The head joins a tripod's three legs to a round survey pole of 25.4 to 38.1 mm, which must enter from the side. Datum: the centre of the three level leg pivots, 47 mm out and 120° apart.

- **Legs:** each tongue with its washers is 17 mm wide and turns on an 8 mm shoulder screw, 25 mm long, whose nut must squeeze that stack. A wall 10.6 mm inboard of the pivot, reaching 10 mm above and below it, stops the tongue.
- **Clamp:** a level screw points midway between two legs, its axis 6 mm beside the centre. Its bush has a 13.04 mm shank, 14 mm long, and a flange on the pole side that seats 28 mm out. An 18 mm pad travels from 18.4 mm out to 0.1 mm past centre.

Loads: 1,000 N from the clamp and 150 N along each leg. Outdoors. 1,500 a year.

The pole comes in from the side, so the head is a hook. At 1,500 a year a die doesn't pay, so I mill one outline through 22 mm plate, 6061-T6, and anodise it.

A V of 120° seats all poles. With its apex 26.5 mm beyond centre, the smallest pole's near face lies 0.9 mm out, within the pad's reach, and the largest's 14.5 mm out. The flank beside the mouth runs straight to 11.3 mm from the apex, as the largest pole touches it at 11 mm. The mouth is 38.6 mm wide. A recess 21.5 mm wide takes the opened pad.

The forks are 26 mm wide, 1 mm more than the screw's shoulder, so the nut can draw the 4.5 mm cheeks in. Slots of 17.04 mm fit the stack. The plate's thickness, less 0.6 mm edges, gives the stop wall 10.4 mm each way.

Between the corner of the pad's recess and the outer corner where a fork meets the body 9.1 mm of plate remain, which see about 50 MPa under the clamp's 1,000 N.

The part in CadQuery (millimetres):

```python
"""Head."""

from math import cos, radians, sin, tan

import cadquery as cq

head_t = 22
fork_end = 55
leg_angles = (180, 300, 60)
pivot_r = 47
fork_w, head_flat = 26, 42
head_edge, cheek_r, corner_r, blend_r = 0.6, 1.5, 3.2, 12
vee_x, clamp_y, vee_half, vee_flank = -26.5, -6, 60, 12.5  # V seat for survey poles of 1 to 1 1/2 inch
mouth_w, mouth_angle, knee_x, knee_angle = 38.6, 135, 1, 30  # open side at the back
recess_x, recess_w = 28, 21.5  # room for the open pad
pivot_d = 8
slot_play = 0.04
friction_t = 1
friction_seat_depth = 0.5
insert_d = 13
tongue_r = 10
tongue_t = 16
heel_play = 0.6
stack_w = tongue_t + 2 * (friction_t - friction_seat_depth)
fork_root = pivot_r - tongue_r - heel_play


def lean(length, angle=0.5):
    """How far a face at that angle falls back."""
    return length * tan(radians(angle))


def ray(angle, along, across=0):
    """A point so far along and across that direction."""
    c, s = cos(radians(angle)), sin(radians(angle))
    return cq.Vector(along * c - across * s, along * s + across * c)


def at(edge, points):
    """Whether the upright edge stands at one of these points."""
    return any((edge.Center() - point).Length < 1e-3 for point in points)


def head_body():
    """A hook with three forks, a V for the pole and a recess for the pad."""
    left, front, rear = leg_angles
    low, high = clamp_y - recess_w / 2, clamp_y + recess_w / 2
    side = (head_flat - fork_root / 2) / sin(radians(60))
    spine = ray(left, fork_root, side), ray(front, fork_root, -side)
    boss = ray(front, fork_root, side), ray(rear, fork_root, -side)
    apex = cq.Vector(vee_x, clamp_y)
    lip = apex + ray(vee_half, vee_flank)
    cheek = lip + ray(mouth_angle, (fork_w / 2 - lip.y) / sin(radians(mouth_angle)))
    throat = lip + cq.Vector(mouth_w, lean(mouth_w, (mouth_angle - 90) / 2))
    heel = apex + ray(-vee_half, mouth_w / 2 / sin(radians(vee_half)))
    knee = cq.Vector(knee_x, heel.y)
    ledge = knee + ray(knee_angle, (low - knee.y) / sin(radians(knee_angle)))

    forks = (
        cq.Workplane("XY")
        .polarArray(fork_end / 2, left, 360, 3)
        .box(fork_end, fork_w, head_t, combine=False)
    )
    slots = (
        cq.Workplane("XY")
        .polarArray(fork_end, left, 360, 3)
        .box(2 * (fork_end - fork_root), stack_w + slot_play, 2 * head_t, combine=False)
    )
    mouth = (
        cq.Workplane("XY")
        .polyline([
            apex, heel, knee, ledge, (recess_x, low), (recess_x, high), (throat.x, high), throat,
            throat + ray(mouth_angle, fork_end), cheek, lip,
        ])
        .close()
        .extrude(head_t, both=True)
    )
    body = (
        cq.Workplane("XY")
        .polyline([ray(left, fork_root), *spine, ray(front, fork_root), *boss, ray(rear, fork_root)])
        .close()
        .extrude(head_t / 2, both=True)
        .union(forks)
        .cut(slots)
        .cut(mouth)
    )

    blends = [*spine, *boss, heel, knee, throat]
    return (
        body
        .edges("|Z")
        .filter(lambda e: e.Center().Length < fork_end and not at(e, [*blends, lip]))
        .fillet(corner_r)
        .edges("|Z")
        .filter(lambda e: e.Center().Length > fork_end or at(e, [lip]))
        .fillet(cheek_r)
        .edges("|Z")
        .filter(lambda e: at(e, blends))
        .fillet(blend_r)
    )


head = head_body().faces("|Z").edges().chamfer(head_edge)

for angle in leg_angles:
    pivot = cq.Plane(origin=ray(angle, pivot_r), xDir=(0, 0, 1), normal=ray(angle, 0, 1))
    head = head.cut(cq.Workplane(pivot).circle(pivot_d / 2).extrude(fork_w / 2, both=True))

insert = (
    cq.Workplane("YZ", origin=(recess_x, clamp_y, 0))
    .circle(insert_d / 2)
    .extrude(head_flat - recess_x)
)

result = head.cut(insert)
```
